- Carries the floating window of a benchtop vacuum oven, and the outer door. 300 a year.
- Datum: chamber axis and cabinet front. Glass: 372 mm square, 12.7 mm thick, rear face 9 mm ahead.
- On each diagonal, 244 mm out, a 10.3 mm spring presses the glass back with 6.4 N through a shoe taking 1.5 mm. The spring sits round a stud, whose 4 mm spigot is welded into the door. A retainer's two M4 studs stand 266 mm out, 18 mm apart.
- M6 hinge bolts enter the right side, 260 mm out: 20 mm ahead at ±181 and ±219 mm height for the cabinet; 25.7 mm ahead at ±114 and ±152 mm for the outer door.
- Cut-outs at left: catch, 12 by 44 mm, 222 mm out; flush pull, 40 by 100 mm, 225 mm out and 100 mm up, pulled with 48 N.
- Room: 482 mm high; outer door's back 38.8 mm ahead.
- The chamber takes the vacuum load. Glass reaches 220 °C.

Since the chamber takes the vacuum load, this door has to carry little more than glass, springs and the outer door. Folded sheet is enough: 1.5 mm 304, laser-cut and bent into a pan that opens towards the chamber. It needs no paint near the hot glass.

The pan is 26 mm deep, the sum of what lies in it: 1.5 mm sheet, 10.3 mm spring, 1.5 mm for the shoe and 12.7 mm glass. Its edge is thus level with the sealing face. The folded sides stiffen the panel round its window and give the hinge bolts a flat seat.

The window is 280 mm square. The glass overlaps it by 46 mm all round, so it can't fall out forward, and the corners keep metal for springs and retainers.

At 475 mm high the door has 3.5 mm of air above and below. All holes are cut in the flat blank, and the corners are relieved for folding.

CAD program (build123d, mm):

```python
"""Inner door."""

from math import radians, tan
from build123d import *

WIDTH = 520
FRAME_T = 1.5
SIDE = WIDTH / 2
M6_CLEAR = 6.6
STUD_HOLE = 4
WELD_GAP = 0.2
DOOR_H, INNER_X, INNER_T, OUTER_X, OUTER_T = 475, -35, 26, -64, 24
WINDOW = 280
PANE_CORNER = 250
SHOE_WALL = 1.5
SPRING_AT = 244
SPIGOT_D = 4
RETAINER_AT, RETAINER_STUDS = PANE_CORNER + SHOE_WALL + 0.25, [(-9, 14), (9, 14)]
CATCH_CUT = (12, 44)
OUTER_CATCH_Y = 222
PULL_CUT, PULL_AT = (40, 100), (225, 100)
KNUCKLE_R = 4.1
BOLT_X = 16
BOLT_SPAN = 38
INNER_HINGE_Z, OUTER_HINGE_Z = (-200, 200), (-133, 133)
INNER_PIN = (-4, -SIDE - KNUCKLE_R)
OUTER_PIN = (OUTER_X + OUTER_T - KNUCKLE_R * tan(radians(22.5)), -SIDE - KNUCKLE_R)
CUT = Mode.SUBTRACT


def rear(x, y=0, z=0):
    """A place that faces the back, with its own y upward."""
    return Plane((x, y, z), (0, 1, 0), (1, 0, 0)).location


DIAGONALS = [Rot(0, 0, 45 + 90 * i) for i in range(4)]
LEAVES = [Pos(*INNER_PIN, z) * turn for turn in (Rot(), Rot(0, 180, 0)) for z in INNER_HINGE_Z]
LEAVES += [Pos(*OUTER_PIN, z) * turn for turn in (Rot(), Rot(0, 180, 45)) for z in OUTER_HINGE_Z]
LEAF_SEATS = [leaf * Pos(BOLT_X, KNUCKLE_R) * Rot(90, 0, 0) for leaf in LEAVES]
HINGE_BOLTS = [seat * p for seat in LEAF_SEATS for p in GridLocations(0, BOLT_SPAN, 1, 2)]


def folded(t, *corners, radius=None):
    """Section of folded sheet, which lies to the left of a line through the corners; inside radius t unless given."""
    radius = radius or t
    with BuildSketch() as section:
        with BuildLine():
            Polyline(*corners)
            offset(amount=t, side=Side.LEFT, kind=Kind.INTERSECTION)
        make_face()
        for before, corner, after in zip(corners, map(Vector, corners[1:]), corners[2:]):
            left = (corner - before).cross(Vector(after) - corner).Z > 0
            near, far = section.vertices().sort_by_distance(corner)[:2]
            fillet(near, radius + t if left else radius)
            fillet(section.vertices().sort_by_distance(far)[0], radius if left else radius + t)
    return section.sketch


def channel(t, width, depth, lip=0):
    """A U section that stands on the origin, with lips turned inward if wanted."""
    half = [(width / 2, 0), (width / 2, depth)] + [(width / 2 - lip, depth)] * bool(lip)
    return folded(t, *[(-x, y) for x, y in reversed(half)], *half)


with BuildPart() as p:
    with BuildSketch(Plane((INNER_X, 0, 0), (0, -1, 0))):
        add(channel(FRAME_T, WIDTH, INNER_T))
    extrude(amount=DOOR_H / 2 - 2 * FRAME_T, both=True)
    with BuildSketch(Plane((INNER_X, 0, 0), (0, 0, 1), (0, 1, 0))):
        add(channel(FRAME_T, DOOR_H, INNER_T))
    extrude(amount=SIDE - 2 * FRAME_T, both=True)
    with BuildSketch(rear(INNER_X)):
        RectangleRounded(WINDOW, WINDOW, 12)
        with Locations((OUTER_CATCH_Y, 0)):
            Rectangle(*CATCH_CUT)
        with Locations(PULL_AT):
            Rectangle(*PULL_CUT)
        with Locations(DIAGONALS):
            with Locations((0, SPRING_AT)):
                Circle(SPIGOT_D / 2 + WELD_GAP)
            with Locations((0, RETAINER_AT)), Locations(RETAINER_STUDS):
                Circle(STUD_HOLE / 2)
    extrude(amount=FRAME_T, mode=CUT)
    with Locations(HINGE_BOLTS[4:12]):
        Hole(M6_CLEAR / 2, 5)

result = p.part
```
